An otherwise airtight 16 litre HDPE tank feeds a mist well below it through a float valve, and needs a single way for air that also shuts off the supply, without power, if that valve leaks. Heights are from the underside of the tank's floor, which is 3 mm thick and has a 24 mm hole for this part. The tank's roof is 183 mm up inside. The well normally stands 28 mm or more below the floor; an alarm trips at 23 mm below, and an overflow runs at 13 mm below. The well's surface is about 28,000 mm². Misting draws 1.8 litres an hour. The joint must stay tight in dilute disinfectant for the tank's life. 1,000 a year.

Air can only enter the tank through this pipe, so liquid that covers its mouth stops the flow. The mouth lies 20 mm below the floor, between alarm and overflow.

Once it is covered, and while the temperature holds, the tank gives only what its air must expand to hold the liquid up. The worst case is about half full: 8 litres x 1.1 kPa / 101 kPa = 0.09 litres. That lifts the well by 3 mm, and the overflow is 7 mm away.

The top reaches 180 mm, 3 mm under the roof, so the outlet stays above the liquid unless the tank is filled to its roof. It is closed but for a 2 mm hole. Misting draws 0.5 mL/s through it at only 0.16 m/s, while little liquid gets in when a full tank sloshes.

HDPE like the tank's lets a 32 mm flange be spin-welded under the floor, with no seal to age. The pipe is injection-moulded and tapers from 24 to 19 mm, so that its long core draws out. The walls are about 2 mm.

The part in CadQuery (millimetres):

```python
"""Breather. The tank's only way for air, welded into its floor at z = 0. If the float valve leaks, the rising well covers its mouth, and within 0.3 litres the tank is air-locked, with or without power"""

import cadquery as cq

BREATHER_Z = 577
BREATHER_TOP, BREATHER_D, BREATHER_TIP, BREATHER_WALL, BREATHER_FLANGE, BREATHER_JET = 777, 24, 19, 2, 32, 2
TANK_Z0 = 597


def breather_room():
    mouth, roof = BREATHER_Z - TANK_Z0, BREATHER_TOP - TANK_Z0 - BREATHER_WALL
    return cq.Workplane(obj=cq.Solid.makeCone(
        BREATHER_D / 2 - BREATHER_WALL + 0.2, BREATHER_TIP / 2 - BREATHER_WALL, roof - mouth, pnt=cq.Vector(0, 0, mouth)
    ))


r, top = BREATHER_D / 2, BREATHER_TOP - TANK_Z0
spigot = cq.Solid.makeCone(r + 0.1, r + 0.4, TANK_Z0 - BREATHER_Z, pnt=cq.Vector(0, 0, BREATHER_Z - TANK_Z0))
flange = cq.Workplane("XY").circle(BREATHER_FLANGE / 2).extrude(-BREATHER_WALL)
jet = cq.Workplane("XY").circle(BREATHER_JET / 2).extrude(top + 1)

pipe = (
    cq.Workplane(obj=cq.Solid.makeCone(r, BREATHER_TIP / 2, top))
    .faces(">Z").edges().fillet(BREATHER_WALL)
    .union(cq.Workplane(obj=spigot))
    .union(flange)
    .cut(breather_room())
    .cut(jet)
)

result = pipe
```
